When a pool robot stops pumping, its collected dirt must not fall back out of the suction slot, so a non-return flap covers the slot's upper mouth. The mouth is a round-ended opening 80 × 15 mm with a flat lip 3 mm wide round it. From the mouth's centre, a clamping bar 50 × 6 mm lies parallel to the long side, 10.2 mm off; its three spacers, 4.2 mm across and 20 mm apart, pass through the flap and leave 0.8 mm under the bar. The flow, about 1 L/s, must swing the flap up by as much as 70°, and it must close again without help in chlorinated water. Yearly need: 100,000.

A flap that bends needs no hinge pin for sand to jam, so this is one flat leaf of silicone, which stays soft in pool water and is heavy enough to sink shut.

The leaf is 82.8 × 17.8 mm, so it overlaps the mouth by about 1.4 mm all round and rests on the lip. At 1 mm thick it is limp enough for the flow to lift, and the clamp's 0.8 mm gap squeezes it by a fifth. A tab 8 mm wide and 50 mm long reaches under the bar, with three 4.4 mm holes for the spacers. The tab's inner part merges with the leaf, so the bend runs along the bar's edge.

All of it is one outline in flat sheet, so a steel-rule die cuts it in a single stroke and no mould is needed.

The model, in FreeCAD:

```python
"""Inlet flap. Its origin is over the middle of the throat."""

import math

import FreeCAD as App
import Part
from FreeCAD import Vector

LEAF_L = 82.8
LEAF_W = 17.8
LEAF_T = 1
CLAMP_OFFSET = 10.2
CLAMP_L = 50
CLAMP_W = 6
CLAMP_SCREW_COUNT, CLAMP_SCREW_PITCH, SPACER_D = 3, 20, 4.2

end_r = LEAF_W / 2
end_y = LEAF_L / 2 - end_r
tab_x = CLAMP_OFFSET + (CLAMP_W + 2) / 2
tab_y = CLAMP_L / 2
corner_r = 2
corner_mid = corner_r * (1 - math.sqrt(0.5))

# Outline, counterclockwise from the lower right end of the leaf
p1 = Vector(end_r, -end_y, 0)
p2 = Vector(end_r, -tab_y, 0)
p3 = Vector(tab_x - corner_r, -tab_y, 0)
p4 = Vector(tab_x, -tab_y + corner_r, 0)
p5 = Vector(tab_x, tab_y - corner_r, 0)
p6 = Vector(tab_x - corner_r, tab_y, 0)
p7 = Vector(end_r, tab_y, 0)
p8 = Vector(end_r, end_y, 0)
p9 = Vector(-end_r, end_y, 0)
p10 = Vector(-end_r, -end_y, 0)

sheet = Part.Wire([
    Part.LineSegment(p1, p2).toShape(),
    Part.LineSegment(p2, p3).toShape(),
    Part.Arc(p3, Vector(tab_x - corner_mid, -tab_y + corner_mid, 0), p4).toShape(),
    Part.LineSegment(p4, p5).toShape(),
    Part.Arc(p5, Vector(tab_x - corner_mid, tab_y - corner_mid, 0), p6).toShape(),
    Part.LineSegment(p6, p7).toShape(),
    Part.LineSegment(p7, p8).toShape(),
    Part.Arc(p8, Vector(0, LEAF_L / 2, 0), p9).toShape(),
    Part.LineSegment(p9, p10).toShape(),
    Part.Arc(p10, Vector(0, -LEAF_L / 2, 0), p1).toShape(),
])
leaf = Part.Face(sheet).extrude(Vector(0, 0, LEAF_T))

for i in range(CLAMP_SCREW_COUNT):
    y = (i - (CLAMP_SCREW_COUNT - 1) / 2) * CLAMP_SCREW_PITCH
    leaf = leaf.cut(
        Part.makeCylinder(SPACER_D / 2 + 0.1, LEAF_T + 2, Vector(CLAMP_OFFSET, y, -1))
    )

result = leaf
Part.show(result)
```
